We need the flange that closes the top edge of a fire robot's welded mild steel tub. It carries a bolted, gasketed lid and the hem of a sheet metal cover.

Datum: x runs rearward from the tub's front face, y from its centre line, z up from its top edge.

- Tub outside: x 0 to 1,202, y ±230, walls 8 thick.
- Cover's inner faces: x = −2 and 1,191, y = ±263. The tub's tail passes under the cover. Allow 2 mm for shims.
- Lid and gasket, together 10 thick, held by M8x20 at x = 46, 266, 486, 706, 926, 1,146 with y = ±246, and at x = 13 and 1,175 with y = ±105.
- Cover screws M5 at z = 6: in front at y = 0 and ±213; at the sides at x = 226, 606, 1,127.
- A 400 wide equipment tray must pass down into the tub.

The lid brings in 3.7 kN of jet recoil, acting at z = 318. Outdoors, wet. 60 a year.

The rim must weld to the tub, seal under the lid and take screws from two directions. One laser-cut frame of 12 mm S235 does all three, and has no joints under the gasket.

The opening is 410 wide, which passes the 400 tray and leaves a ledge inside the tub's walls. Outside, the frame reaches y = ±261, so a 2 mm shim fills the gap to the cover. Only the tail, within ±230, runs on to the tub's rear face.

The thickness follows from the screws. An M8x20 through 10 mm of lid and gasket has 10 mm left, and all of it finds thread. The four holes at x = 13 and 1,175 come out inside the tub, where water could follow the thread, so their screws must be set in thread sealant. An M5 tapped 12 deep into the edge keeps 3.5 mm of steel above and below. The edge holes sit at least 19 mm along from the lid's holes, so the two never meet. Shared by 16 screws, the recoil's shear is about 230 N each.

The model, in CadQuery:

```python
"""Tub rim. x = 0 lies 546 behind the tub's front face; z = 0 is the tub's top edge."""

import cadquery as cq

SIDES = (-1, 1)  # left, right
TUB_HALF = 230
TUB_REAR = 656
RIM_T, HATCH_FRONT, HATCH_REAR, HATCH_HALF = 12, -520, 616, 205
SHIM_T = 2
LID_SCREWS = [(-500 + 220 * k, s * 246) for s in SIDES for k in range(6)] + [(x, s * 105) for x in (-533, 629) for s in SIDES]
SKIN_T = 2
NOSE_X = -550
TAIL_X = 647
HULL_HALF = 265
NOSE_SCREWS = (-213, 0, 213)
SIDE_SCREWS = (-320, 60, 581)


def oblong(x0, x1, y0, y1, radius=0.0):
    plate = cq.Workplane("XY", origin=(x0, y0, 0)).box(x1 - x0, y1 - y0, RIM_T, centered=False)
    return plate.edges("|Z").fillet(radius) if radius else plate


def deck(inset):
    return oblong(NOSE_X + SKIN_T + inset, TAIL_X - SKIN_T - inset, SKIN_T + inset - HULL_HALF, HULL_HALF - SKIN_T - inset, 4)


inset, depth = SHIM_T, 12
rim = (
    deck(inset)
    .union(oblong(HATCH_REAR, TUB_REAR, -TUB_HALF, TUB_HALF))
    .cut(oblong(HATCH_FRONT, HATCH_REAR, -HATCH_HALF, HATCH_HALF, 8))
    .cut(cq.Workplane("XY").pushPoints(LID_SCREWS).circle(8 / 2).extrude(RIM_T))
)
rim = rim.cut(
    cq.Workplane("YZ", origin=(NOSE_X + SKIN_T + inset, 0, RIM_T / 2))
    .pushPoints([(y, 0) for y in NOSE_SCREWS])
    .circle(5 / 2)
    .extrude(depth)
)
for side in SIDES:
    rim = rim.cut(
        cq.Workplane("XZ", origin=(0, side * (HULL_HALF - SKIN_T - inset), RIM_T / 2))
        .pushPoints([(x, 0) for x in SIDE_SCREWS])
        .circle(5 / 2)
        .extrude(side * depth)
    )

result = rim
```
